A gantry frame has diagonal braces between its columns and its runway beams. This piece closes the end of a brace and lets it be bolted on; the same piece serves both ends.

The brace is a 114.3 mm square tube with a 6.35 mm wall, welded to the outer face. Measured from the piece's centre:
- The pad behind it has M16 threads at ±105 mm along and ±75 mm across.
- At the runway, the tube's axis meets the centre at 30° to the face.
- At the column, it meets the face 25 mm below the centre, at 60°.

The frame is set to gauge first, so a thread can lie 2 mm off. The worst load is 20 kN along the brace, either way, when the bridge hits its end stop. Surroundings are indoors and dusty. We need 96 a year.

The piece has to join a slanted tube to four threads that may be out of place. It is a flat plate, laser-cut from 12.7 mm S355, which welds readily to the tube.

The runway end sets the length. Cut at 30°, the tube covers 114.3 / sin 30° = 229 mm, so 260 mm leaves about 16 mm at each end for the weld. The 190 mm width leaves 20 mm from the screws' centres to the edge.

The holes are 20 mm for M16, which gives the 2 mm of play each way; washers bridge them. At the runway end, though, a 30 mm washer lies only about 5 mm from the tube's rounded corner, and under 3 mm when the thread is 2 mm off towards it, so it would ride up on a 5 mm fillet weld. So that weld is ground back to 2 mm from the tube, for 40 mm beside each screw, before the brace is bolted up, and the washers lie flat. Even if the ground lengths carry nothing, the tube's long sides keep 2 x 170 mm of full weld with a 3.5 mm throat, and 20 kN puts only about 17 MPa on it. At the column the pull is greatest: 20 x cos 30° / 4 = 4.3 kN a screw on average, which is little for M16.

A 14 mm hole in the middle lets the tube breathe while it is welded. It opens inside the tube at either angle, and the pad covers it once the brace is bolted up.

The model, in CadQuery:

```python
"""Brace plate."""

import cadquery as cq

T13 = 12.7
PLATE_PLAY = 2
BRACE_PLATE = (260, 190)
BRACE_BOLT = (105, 75)  # at the runway end the tube's weld is ground back to 2 beside each screw, to clear the washers
VENT_D = 14  # the brace breathes here while it is welded

result = (
    cq.Workplane("XY")
    .box(*BRACE_PLATE, T13, centered=(True, True, False))
    .edges("|Z")
    .fillet(6)
    .faces(">Z")
    .workplane(origin=(0, 0, T13))
    .rect(2 * BRACE_BOLT[0], 2 * BRACE_BOLT[1], forConstruction=True)
    .vertices()
    .hole(16 + 2 * PLATE_PLAY)
    .faces(">Z")
    .workplane(origin=(0, 0, T13))
    .hole(VENT_D)
)
```
